The outer half of a rotary steering valve. It turns with the pinion and steers oil to either end of a cylinder. h is measured up the common axis.
- Housing bore 38 mm: inlet at h 74, cylinder lines at h 64 and 84, return above h 92. Four glide rings, 33.1 mm groove floor, 2.2 mm wide.
- Inside turns a 21.98 mm shaft with six slots 60° apart, 8 mm round cutter centred 13.7 mm from the axis. Feed slots (h 64 to 84) alternate with return slots (h 50 to 95). A flat 10.55 mm from the axis crosses each slot from h 70 to 78, and meters on after the long edges have shut.
- The pinion's head, 28 mm across, ends at h 59; a 4 mm pin stands out of it at h 53.5, in line with a feed slot at rest.
- Oil passes freely at rest. The long edges must shut at about 1° of twist either way.
- 100 bar; 100,000 a year; no slotting machine.

Sharp edges that meter oil must not wear, so the sleeve is 16MnCr5, case hardened and ground, with a 22 mm bore round the shaft.

Six slots lie midway between the shaft's. An 8 mm round section centred 8.2 mm from the axis makes each 17.3° wide to either side, and the shaft's slots are 13.8°. Together that is 31.1° against the 30° spacing, so the long edges shut after about 1.1°. The shaft's flats reach 16.3° to either side, and so meter on to about 3.6°. The slots stop short of both ends to hold pressure. A small disc cutter reaches them from the end, one at a time.

Outside, three oil grooves at h 64, 74 and 84 lie between four ring grooves. Nine 3 mm holes lead inwards: three from the middle groove to the shaft's feed slots, and three from each outer groove to every other sleeve slot.

A skirt of 28.2 mm bore slips over the pinion's head. Its 4.02 mm hole fits the pin closely, since play there would blur the valve's centre.

CAD program (CadQuery, mm):

```python
"""Valve sleeve."""

import cadquery as cq

VALVE_BORE = 38
FEED_H, GROOVE_PITCH = 74, 10
SLEEVE_H, SLEEVE_D, SKIRT_BORE, SPOOL_D = (48.5, 59.5, 92), 37.8, 28.2, 22  # foot, end of the skirt, top
RING_D, RING_W, OIL_GROOVE = 33.1, 2.2, (33, 4.5)  # groove of a rotary glide ring
RING_HS = [FEED_H + (k - 1.5) * GROOVE_PITCH for k in range(4)]
SLOT_CUTTER = 8
SLEEVE_SLOT_R = 8.2
OIL_HOLE_D, OIL_HOLES = 3, [(FEED_H + k * GROOVE_PITCH, 30 * k + a) for k in (-1, 0, 1) for a in (0, 120, 240)]  # h, angle
SLEEVE_GROOVES = [(d, h - w / 2, h + w / 2) for d, w, hs in ((RING_D, RING_W, RING_HS), (*OIL_GROOVE, [h for h, _ in OIL_HOLES[::3]])) for h in hs]
SLEEVE_SLOT = (62, 86)
DRIVE_PIN_H = 53.5
DRIVE_HOLES = (3.98, 4.02)


def ring(bore, outside, start, end):
    return cq.Workplane("XY", origin=(0, 0, start)).circle(outside / 2).circle(bore / 2).extrude(end - start)


def radial_rod(d, length, h, angle=0):
    """A rod from the z axis outwards at height h, turned by angle from +x."""
    return cq.Workplane("YZ", origin=(0, 0, h)).circle(d / 2).extrude(length).rotate((0, 0, 0), (0, 0, 1), angle)


foot, skirt, top = SLEEVE_H
sleeve = ring(SKIRT_BORE, SLEEVE_D, foot, skirt).union(ring(SPOOL_D, SLEEVE_D, skirt, top))

for floor, start, end in SLEEVE_GROOVES:
    sleeve = sleeve.cut(ring(floor, VALVE_BORE, start, end))

slots = (
    cq.Workplane("XY", origin=(0, 0, SLEEVE_SLOT[0]))
    .polarArray(SLEEVE_SLOT_R, 30, 360, 6)
    .circle(SLOT_CUTTER / 2)
    .extrude(SLEEVE_SLOT[1] - SLEEVE_SLOT[0])
)
sleeve = sleeve.cut(slots)

for h, a in OIL_HOLES:
    sleeve = sleeve.cut(radial_rod(OIL_HOLE_D, 20, h, a))
sleeve = sleeve.cut(radial_rod(DRIVE_HOLES[1], 20, DRIVE_PIN_H))

result = sleeve
```
